Four legs carry a 5 kg camera drone. Work in the leg's own upright plane, with x outward from the craft's centre and z up from the floor.

At the foot, a skid tube of 7.94 mm diameter crosses the plane at x 209, z 9.5. It sits in a rubber grommet whose groove is 10.5 mm across and 3 mm wide. At the top the leg joins the frame by M3 screws at (106, 232), (80, 236) and (75, 274). M3 spacers to the second leg on that side, 61 mm away, meet it at (202, 31), (176, 104) and (129, 192).

The camera swings inside a circle of 120 mm radius about (0, 125), which must stay free, as must everything above z 300. The skid's rubber ends touch the floor first; on rough ground the foot may touch too and should do so softly. Worst case is a 3 g landing on one side: 74 N up at each foot. 1,200 a year.

The foot stands 103 mm outside the nearest frame screw, so 74 N bends the leg there with 7.6 N m. About 38 mm of width in 3 mm sheet gives 7600/(3 × 38²/6), roughly 11 MPa, which is low for phenolic laminate. Three millimetres also matches the grommet's groove. A flat plate is routed and drilled from sheet with no tooling; the spacers to its partner supply the sideways stiffness that it lacks.

The outline is a sickle. It bows outward round the camera's circle, is about 32 mm wide halfway down and narrows to an 18 mm foot as the bending moment falls. Corners at the top have 8 mm radii.

The foot's eye is cut off 5.7 mm above the floor, so the grommet hangs below the laminate and meets rough ground first. The opening is about 7.2 mm wide, narrower than the 7.94 mm skid, so the tube cannot drop out. All six screw holes are 3.4 mm.

The model, in build123d:

```python
"""Leg, drawn flat: Y is the height above the floor, the brief's z, and Z runs through the sheet."""

from build123d import *

M3_CLEAR = 3.4
FRAME_T = 3
ARM_Z = 330
SKID_X = 209
CAP_R = 9.5
SKID_Z, SKID_EYE, FOOT_R = CAP_R, 10.5, 9
FOOT_Z = 5.7  # the eye is open below, narrower than the skid: the skid springs, then the grommet's rubber meets the ground
LEG_OUTER = [(SKID_X + FOOT_R, SKID_Z), (176, 141), (84, 285)]
LEG_INNER = [(86, 220), (148, 126), (SKID_X - FOOT_R, SKID_Z)]
LEG_HEEL = (64, 230)
LEG_POSTS, YOKE_POSTS = [(202, 31), (176, 104), (129, 192)], [(106, 232), (80, 236), (75, 274)]
ROLL_Z = 125

with BuildPart() as leg:
    with BuildSketch() as outline:
        with BuildLine():
            ThreePointArc(*LEG_OUTER)
            Polyline(LEG_OUTER[2], (LEG_HEEL[0], LEG_OUTER[2][1]), LEG_HEEL, LEG_INNER[0])
            ThreePointArc(*LEG_INNER)
            ThreePointArc(LEG_INNER[2], (SKID_X, SKID_Z - FOOT_R), LEG_OUTER[0])
        make_face()
        fillet(outline.vertices().filter_by_position(Axis.Y, ROLL_Z, ARM_Z), 8)
        with Locations((SKID_X, SKID_Z)):
            Circle(SKID_EYE / 2, mode=Mode.SUBTRACT)
        split(bisect_by=Plane.ZX.offset(FOOT_Z))
    extrude(amount=FRAME_T)
    with Locations(*LEG_POSTS, *YOKE_POSTS):
        Hole(M3_CLEAR / 2)

result = leg.part
```
